Each wheel shaft of a 4.5 t laden cart runs between two bearing housings, screwed to the two webs of a welded beam. The beam's width varies with welding, and each bearing needs 0.5 mm of end float. A packing piece under the inner housing has to make up the difference.

Requirements, from the housing's axis:
- flange 210 mm in diameter, with a 130 mm spigot that passes through the packing into the web;
- four M10 screws of class 8.8 on a 170 mm circle;
- total packing from 0 to 4 mm, chosen at assembly, nominally 2 mm;
- the flange must stay square to the shaft under full screw load;
- damp, oily floors;
- 160 a year, four to a cart.

A full ring keeps the flange square, because it supports it all round and not only at the screws. I make it 210 mm outside, flush with the flange, and 131 mm inside, so that it drops over the 130 mm spigot without fixing the housing's position; the web's bore does that.

Four 11 mm holes take the screws. At about 27 kN each, they press the ring with 108 kN over some 208 cm², only 5 MPa, so mild steel S235 is ample.

The nominal piece is 2 mm thick. Laser cutting suits it: the same outline cut from thinner sheet gives the other thicknesses of the pack, with no tooling. The closed ring means that the housing comes off to change a shim, which is acceptable because the float is set once. Zinc plating keeps rust from changing the thickness.

CAD program (build123d, mm):

```python
"""Housing shim."""

from build123d import *

HOUSING_D = 130
HOUSING_FLANGE_D = 210
HOUSING_BOLT_R = 85
HOUSING_SHIM = 2  # under each inner housing, 0 to 4 thick to suit the welded beam
CLEAR = {3: 3.4, 5: 5.5, 6: 6.6, 8: 9, 10: 11, 12: 13.5, 16: 17.5}


def ring(outside, inside, length):
    with BuildPart() as sleeve:
        with BuildSketch():
            Circle(outside / 2)
            Circle(inside / 2, mode=Mode.SUBTRACT)
        extrude(amount=length)
    return sleeve.part


with BuildPart() as shim:
    add(ring(HOUSING_FLANGE_D, HOUSING_D + 1, HOUSING_SHIM))
    with PolarLocations(HOUSING_BOLT_R, 4):
        Hole(CLEAR[10] / 2)

result = shim.part
```
